When a cutting wire snaps, a spring-loaded steel slide jumps up and an inductive sensor has to notice. The sensor is 40 × 18 × 15, sees 8 mm at most, and is held by two M3 screws 26 apart that go into threads in a steel plate. The slide's back face passes 30 in front of that plate. Something has to bring the sensor within range without its being struck. A rail carriage runs close by, its side 11 from the sensor's long centre line. 24 a year.

Straight on the plate, the sensor's face would be 30 − 15 = 15 from the slide, about twice its range. A packing piece between 7 and 15 thick puts that right. I take 10, which leaves a gap of 5: well inside the 8 mm range, and enough that the slide can't touch.

In plan it copies the sensor, 40 × 18, so it stays 2 clear of the rail carriage just as the sensor does. Two plain 3.4 mm holes 26 apart let the sensor's own screws pass through to the plate, so the pad needs no fixing of its own. It is 6061 flat bar, sawn and drilled.

The part in OpenSCAD (millimetres):

```openscad
// Sensor pad.

$fn = 96;

plate = 10;
clear_3 = 3.4;
sensor = [40, 18, 15];  // length, width, height
sensor_screw = 13;
size = [sensor[0], sensor[1], plate];
eps = 0.01;

module sensor_pad_holes() {
    for (k = [-1, 1])
        translate([k * sensor_screw, 0, -eps])
            cylinder(d = clear_3, h = plate + 2 * eps);
}

difference() {
    translate([-size[0] / 2, -size[1] / 2, 0])
        cube(size);
    sensor_pad_holes();
}
```
